A robot's 8 kg battery slides in lengthwise on a flat floor plate. This part closes one end of its bay; there is one at each end, four a year.

- The battery's end face is 170 mm wide. The part bears on it through a self-adhesive foam strip, 100 × 12 × 3 mm, squeezed to about 2.6 mm, with its middle 24 mm above the floor.
- The floor has two M5 threads, 20 mm beyond the battery's end and 25 mm either side of the bay's centre line.
- A charging socket begins 40 mm above the floor, and a handle above that. Both must stay free.
- One person removes the part by hand, without tools.
- Load: a jolt of 1 g along the battery, about 80 N.
- Dry indoor use.

The push is small and the part has only to stand up from the floor, so a bent angle does it. It is 2 mm 5052, which bends without cracking at the 2.5 mm inside radius used here, and needs no tooling.

The upright is 35 mm high: above the foam, which ends at 30 mm, and below the socket at 40 mm. It stands 2.6 mm from the battery, so the foam is lightly squeezed and stops rattle. The width of 104 mm carries the 100 mm strip with 2 mm to spare at each end.

The foot points away from the battery. Its two 5.5 mm holes lie 15 mm from the upright, which leaves room to turn a 20 mm knurled screw head with the fingers.

At the two holes, 80 N × 24 mm over a section of 93 × 2 mm gives about 31 MPa, far below the sheet's yield.

CAD program (CadQuery, mm):

```python
"""Battery stop. With two thumb screws out and its plug pulled, the battery slides out.

The origin lies on the floor under the middle of the battery, 210 mm from its end; x runs out through that end, z up."""

import cadquery as cq

CLEAR = {1.6: 1.8, 2.5: 2.9, 3: 3.4, 4: 4.5, 5: 5.5, 6: 6.6}  # clearance holes; tapped holes are drawn at the thread's size
FOAM = (100, 12, 3)

BATTERY = (420, 170, 90)
STRAP_T = 2
BATTERY_PAD = 2.6
END_STOP_SCREWS = [(BATTERY[0] / 2 + 20, y) for y in (-25, 25)]

x = BATTERY[0] / 2 + BATTERY_PAD  # face towards the battery
width = FOAM[0] + 4

# Sheet bent with an inside radius of 1.25 t
stop = (
    cq.Workplane("XZ")
    .moveTo(x, 0)
    .lineTo(x + STRAP_T / 2 + 28, 0)
    .lineTo(x + STRAP_T / 2 + 28, STRAP_T)
    .lineTo(x + STRAP_T, STRAP_T)
    .lineTo(x + STRAP_T, 35)
    .lineTo(x, 35)
    .close()
    .extrude(width / 2, both=True)
)
stop = stop.edges(cq.selectors.NearestToPointSelector((x + STRAP_T, 0, STRAP_T))).fillet(1.25 * STRAP_T)
stop = stop.edges(cq.selectors.NearestToPointSelector((x, 0, 0))).fillet(2.25 * STRAP_T)

stop = (
    stop.copyWorkplane(cq.Workplane("XY", origin=(0, 0, STRAP_T)))
    .pushPoints(END_STOP_SCREWS)
    .hole(CLEAR[5], STRAP_T)
)

result = stop
```
